Design the pinion that a 200 W brushed motor carries into the gearbox of a robot's drive wheel. All distances run from the motor's mounting face along its shaft.

- Motor shaft: 8 mm thick, ending at 23 mm, with a 2.5 mm hole drilled across it at 9 mm.
- Driven gear: 77 teeth, module 0.8, 20 degrees, from 14 to 22 mm, on a centre distance of 38 mm.
- The motor's pilot ends at 3 mm. Up to 12 mm the shaft runs through a 26 mm hole in the gearbox cover.
- Torque 0.69 N m rated and 1.26 N m at peak, reversing, at 2,750 rpm. The parking brake acts through the same shaft, so the pinion must never slip.
- It runs in grease. 100 pieces a year.

The mesh asks for 2 x 38/0.8 - 77 = 18 teeth. They are 10 mm long, from 13 to 23 mm, so they overlap the driven gear by 1 mm at each end.

The shaft's cross-hole lies outside the mesh, so the pinion gets a hub 12 mm in diameter and 8 mm long behind the teeth, with a matching 2.5 mm hole at its middle. A spring pin there locks it positively. At peak, each shear plane carries 1.26/0.008 = 158 N, about 50 MPa in a pin with a 1.5 mm bore.

The hub is slightly smaller than the 12.4 mm root circle, so the hob runs out freely over it. Between root and bore 2.2 mm of steel remain, which a keyway would cut into.

Tooth force is 1.26/0.0072 = 175 N, or about 89 MPa. 42CrMo4 is turned, hobbed and cross-drilled, then hardened and ground in the bore.

The model, in CadQuery:

```python
"""Motor pinion. Its teeth begin at z = 0, which is 13 mm from the motor's mounting face; z runs toward the shaft's free end."""

import math
import cadquery as cq

FAST_M = 0.8
PINION_TEETH = 18
BACKLASH = 0.06
PINION_W = 10
MOTOR_SHAFT_D = 8
PINION_HUB = (12, 8)
PINION_PIN_D = 2.5


def teeth(module, count):
    """The outline of a 20 degree involute gear, with a tooth on +x."""
    pitch, angle = module * count / 2, math.radians(20)
    base, root, tip = pitch * math.cos(angle), pitch - 1.25 * module, pitch + module
    start = max(base, root)

    def flank(radius, side, k):
        roll = math.acos(min(base / radius, 1))
        half = (math.pi * module / 2 - BACKLASH) / (2 * pitch) + math.tan(angle) - angle - math.tan(roll) + roll
        turn = 2 * math.pi * k / count + side * half
        return radius * math.cos(turn), radius * math.sin(turn)

    line = cq.Workplane("XY").moveTo(*flank(root, 1, -1))
    for k in range(count):
        line = line.lineTo(*flank(root, -1, k))
        if start > root:
            line = line.lineTo(*flank(start, -1, k))
        line = (
            line.threePointArc(flank(pitch, -1, k), flank(tip, -1, k))
            .lineTo(*flank(tip, 1, k))
            .threePointArc(flank(pitch, 1, k), flank(start, 1, k))
        )
        if start > root:
            line = line.lineTo(*flank(root, 1, k))
    return line.close()


(hub, length), hole, tip = PINION_HUB, MOTOR_SHAFT_D / 2, FAST_M * (PINION_TEETH + 2) / 2

# The half section runs 1 mm past the tooth tips, along the lines of their chamfers
blank = (
    cq.Workplane("XZ")
    .polyline([
        (hole + 0.3, -length),
        (hub / 2 - 0.3, -length),
        (hub / 2, 0.3 - length),
        (hub / 2, 0),
        (tip - 0.3, 0),
        (tip + 1, 1.3),
        (tip + 1, PINION_W - 1.3),
        (tip - 0.3, PINION_W),
        (hole + 0.3, PINION_W),
        (hole, PINION_W - 0.3),
        (hole, 0.3 - length),
    ])
    .close()
    .revolve(360, (0, 0, 0), (0, 1, 0))
)

gear = teeth(FAST_M, PINION_TEETH).extrude(length + PINION_W).translate((0, 0, -length))

pin = (
    cq.Workplane("YZ")
    .center(0, -length / 2)
    .circle(PINION_PIN_D / 2)
    .extrude((hub + 1) / 2, both=True)
)

result = blank.intersect(gear).cut(pin)
```
